- Two of these, with an idler between them, carry a robot's tool-turning drive past the wrist's bend at equal speed.
- Sits on a 15 mm shaft whose 5 mm wide key stands 2 mm proud.
- Datum: the outer face of the shaft's ball bearing. The bearing is 32 mm across, and only its inner ring, about 20 mm across, may be touched.
- The idler has 30 teeth of module 1.5, is 12 mm wide, lies from 8 to 20 mm and stands 60 mm away.
- A groove in the shaft takes a retaining ring at 20 mm. A fixed cover begins at 29 mm.
- It goes on last, with the bearings already in place, so no force may pass through their balls.
- 21.5 N m peak, both ways, 3,000 rpm, grease.
- 800 a year.

The 60 mm centre distance gives 2 × 60 / 1.5 − 30 = 50 teeth, with tips at 78 mm. Peak tooth force is 21.5 / 0.0375 = 570 N on a 12 mm face.

A press fit is out, because it would push through the balls. The gear slides on by hand instead, the key turns it, and the retaining ring holds it. So its length must be exact: 20 mm from bearing to ring.

The teeth take the outer 12 mm. The other 8 mm are a 28 mm hub that leaves over 4 mm of steel above the keyway. Its last 1.5 mm drops to 19 mm, so that it bears on the inner ring alone. The keyway sets this size: its floor lies 9.7 mm from the axis and its corners 10.02 mm, so a 20 mm step would keep a flake at most 0.3 mm thick and free at both sides, which hardens right through and can break off into the bearing or the teeth. At 19 mm the keyway cuts clean through the step, and the rest still bears on the inner ring.

I use 16MnCr5, turned, hobbed, broached and case-hardened for wear under constant reversing, and grind the bore afterwards to bring back the hand fit.

The part in build123d (millimetres):

```python
"""Spur gear."""

import math
from itertools import accumulate
from typing import NamedTuple
from build123d import *

WAYS = {"+X": (1, 0, 0), "-X": (-1, 0, 0), "+Y": (0, 1, 0), "-Y": (0, -1, 0), "+Z": (0, 0, 1), "-Z": (0, 0, -1)}


def on(way, x=0, y=0, z=0):
    """The plane through a point that faces this way."""
    return Plane((x, y, z), x_dir=(0, 1, 0) if "X" in way else (1, 0, 0), z_dir=WAYS[way])


def polar(r, angle):
    return r * math.cos(math.radians(angle)), r * math.sin(math.radians(angle))


def outline(corners):
    """A face through corners (u, v); a third number rounds that corner."""
    points, spans = [Vector(*c[:2]) for c in corners], []
    for k, corner in enumerate(corners):
        p = points[k]
        if len(corner) < 3 or not corner[2]:
            spans.append((p, None, p))
            continue
        back, ahead = (points[k - 1] - p).normalized(), (points[(k + 1) % len(points)] - p).normalized()
        half = math.acos(back.dot(ahead)) / 2
        reach, depth = corner[2] / math.tan(half), corner[2] / math.sin(half) - corner[2]
        spans.append((p + back * reach, p + (back + ahead).normalized() * depth, p + ahead * reach))
    edges = []
    for (start, crown, end), following in zip(spans, spans[1:] + spans[:1]):
        if crown:
            edges.append(Edge.make_three_point_arc(start, crown, end))
        if (following[0] - end).length > 1e-6:
            edges.append(Edge.make_line(end, following[0]))
    face = Face(Wire(edges))
    return face if face.normal_at().Z > 0 else -face


def box(u0, u1, v0, v1, r=0):
    return [(u0, v0, r), (u1, v0, r), (u1, v1, r), (u0, v1, r)]


def spun(profile, plane=Plane.XY, mode=Mode.ADD):
    """Revolves a profile of (radius, height) about the plane's normal."""
    upright = Plane(plane.origin, x_dir=plane.x_dir, z_dir=-plane.y_dir)
    revolve(upright * outline(profile), Axis(plane.origin, plane.z_dir), mode=mode)


def rod(d, z0, z1, plane=Plane.XY, mode=Mode.ADD):
    spun([(0, z0), (d / 2, z0), (d / 2, z1), (0, z1)], plane, mode)


def slab(corners, plane, height, mode=Mode.ADD):
    extrude(plane * outline(corners), height, dir=plane.z_dir, mode=mode)


def machine(work):
    """Cuts seats and holes into the part that is being built."""
    for feature in work.values() if isinstance(work, dict) else work:
        add(feature.cutters(), mode=Mode.SUBTRACT, clean=False)


SPUR_MODULE = 1.5
SPUR_TEETH = 50


def stepped(outside, inside=(), lead=0.5):
    """The profile of a turned piece from its (diameter, length) steps along z, outside and inside, with every outer corner broken."""
    def side(steps, into):
        ends, points = [0, *accumulate(length for _, length in steps)], []
        for k, (d, _) in enumerate(steps):
            for other, z, inward in ((k - 1, ends[k], 1), (k + 1, ends[k + 1], -1)):
                step = into * (steps[other][0] - d) / 2 if 0 <= other < len(steps) else 2 * lead
                cut = min(lead, step)
                points += [(d / 2 + into * cut, z), (d / 2, z + inward * cut)][::inward] if cut > 0 else [(d / 2, z)]
        return [p for p, before in zip(points, [(0, -1), *points]) if math.dist(p, before) > 1e-6]
    length = sum(length for _, length in outside)
    return side(outside, -1) + (side(inside, 1)[::-1] if inside else [(0, length), (0, 0)])


class Key(NamedTuple):
    """A parallel key to DIN 6885, and how deep it lies in its shaft."""
    width: float
    height: float
    sunk: float
    length: float
    play: float = 0  # in the hub's keyway

    @property
    def keyway(self):
        return self.width + self.play

    def top(self, shaft):
        return round(shaft) / 2 - self.sunk + self.height

    def seat(self, shaft, z):
        """The floor of its pocket, on the shaft's +x side."""
        return Plane((round(shaft) / 2 - self.sunk, 0, z), x_dir=(0, 0, 1), z_dir=(1, 0, 0))

    def corners(self):
        return box(-self.length / 2, self.length / 2, -self.width / 2, self.width / 2, self.width / 2)


SMALL_KEY = Key(5, 5, 3, 14)


class Turned(NamedTuple):
    outside: list
    inside: list = ()
    keyway: tuple = ()  # key and bore, and where it ends if it is blind
    pockets: tuple = ()  # key, shaft and place of each
    teeth: tuple = ()  # module, number, from, to
    spline: tuple = ()  # the same, inside
    grooves: tuple = ()  # floor, from and to of each
    recesses: tuple = ()  # the same, inside
    work: dict = {}

    @property
    def length(self):
        return sum(length for _, length in self.outside)

    @property
    def profile(self):
        return stepped(self.outside, self.inside)


def tips(module, teeth):
    return module * (teeth + 2)


def tooth_gap(module, teeth):
    """One gap of an involute wheel as a hob with round tips leaves it, centred on +x."""
    pitch, press, round_r = module * teeth / 2, math.radians(20), 0.38 * module
    half = math.pi * module / 4 + BACKLASH * module / 2
    deep = 1.25 * module - round_r
    aside = half - deep * math.tan(press) - round_r / math.cos(press)

    def rolled(u, v, slope):
        """Where the hob's point, u aside and v under its pitch line, cuts the wheel."""
        roll = (v / slope - u) / pitch
        return Vector(pitch - v, u + roll * pitch).rotate(Axis.Z, -math.degrees(roll))

    flank_start = deep + round_r * math.sin(press)
    root = [rolled(aside + round_r * math.cos(a), deep + round_r * math.sin(a), math.tan(a)) for a in (math.radians(a) for a in (89, 60, 40, 28, 20))]
    flank = [rolled(half - v * math.tan(press), v, math.tan(press)) for v in (flank_start - k * 0.42 * module for k in range(6))]
    upper = [Edge.make_spline(root), Edge.make_spline(flank)]
    lower = [edge.mirror(Plane.XZ) for edge in upper]
    out, low = flank[-1], root[0]
    far = [out, Vector(pitch + 2 * module, out.Y), Vector(pitch + 2 * module, -out.Y), Vector(out.X, -out.Y)]
    return Face(Wire([*upper, *lower, Edge.make_line(low, (low.X, -low.Y)), *(Edge.make_line(a, b) for a, b in zip(far, far[1:]))]))


def involute(base, r):
    return math.tan(a := math.acos(min(base / r, 1))) - a


def spline_flanks(module, teeth, steps=2):
    """Points along each flank of a hub with 20 degree involute splines, in their order round it; a space is centred on +x."""
    pitch = module * teeth / 2
    base = pitch * math.cos(math.radians(20))
    low, high = max(base, pitch - 1.1 * module), pitch + 1.2 * module
    radii = [low + (high - low) * k / steps for k in range(steps + 1)]
    flank = [(r, math.degrees((math.pi / 2 + SPLINE_PLAY) / teeth + involute(base, pitch) - involute(base, r))) for r in radii]
    return [[polar(r, 360 * k / teeth + side * half) for r, half in flank[::-side]] for k in range(teeth) for side in (-1, 1)]


def cut_spline(module, teeth, z0, z1):
    flanks = spline_flanks(module, teeth)
    edges = [edge for flank, following in zip(flanks, flanks[1:] + flanks[:1]) for edge in (Edge.make_three_point_arc(*flank), Edge.make_line(flank[-1], following[0]))]
    extrude(Face(Wire(edges)).moved(Pos(0, 0, z0 - 1)), z1 - z0 + 2, dir=(0, 0, 1), mode=Mode.SUBTRACT)


def cut_keyway(key, bore, z0, z1):
    slab(box(0, key.top(bore) + 0.2, -key.keyway / 2, key.keyway / 2), on("+Z", z=z0 - 1), z1 - z0 + 2, Mode.SUBTRACT)


BACKLASH = 0.02
SPLINE_PLAY = 0.04
MITRE_SEAT = 37
CROSS_BEARINGS = (MITRE_SEAT, 79)
SPUR_AT = 96
SPUR_WIDTH = 12
CARTRIDGE_TOP = CROSS_BEARINGS[1] + 9
SPUR_HUB = SPUR_AT - CARTRIDGE_TOP
# The first step stays below the keyway's floor, so that the keyway cuts clean through it and leaves no flake.
SPUR_GEAR = Turned([(19, 1.5), (28, SPUR_HUB - 1.5), (tips(SPUR_MODULE, SPUR_TEETH), SPUR_WIDTH)], [(15, SPUR_HUB + SPUR_WIDTH)], (SMALL_KEY, 15), teeth=(SPUR_MODULE, SPUR_TEETH, SPUR_HUB, SPUR_HUB + SPUR_WIDTH))
piece = SPUR_GEAR

with BuildPart() as part:
    spun(piece.profile)
    for floor, z0, z1 in piece.grooves:
        spun(box(floor / 2, floor, z0, z1), mode=Mode.SUBTRACT)
    for floor, z0, z1 in piece.recesses:
        rod(floor, z0, z1, mode=Mode.SUBTRACT)
    if piece.teeth:
        module, teeth, z0, z1 = piece.teeth
        gap = Solid.extrude(tooth_gap(module, teeth).moved(Pos(0, 0, z0 - 0.5)), (0, 0, z1 - z0 + 1))
        add([gap.rotate(Axis.Z, 360 * (k + 0.5) / teeth) for k in range(teeth)], mode=Mode.SUBTRACT)
    if piece.spline:
        cut_spline(*piece.spline)
    if piece.keyway:
        key, bore, end, *_ = *piece.keyway, piece.length
        cut_keyway(key, bore, 0, end)
    for key, shaft, z in piece.pockets:
        slab(key.corners(), key.seat(shaft, z), 10, Mode.SUBTRACT)
    machine(piece.work)

result = part.part
```
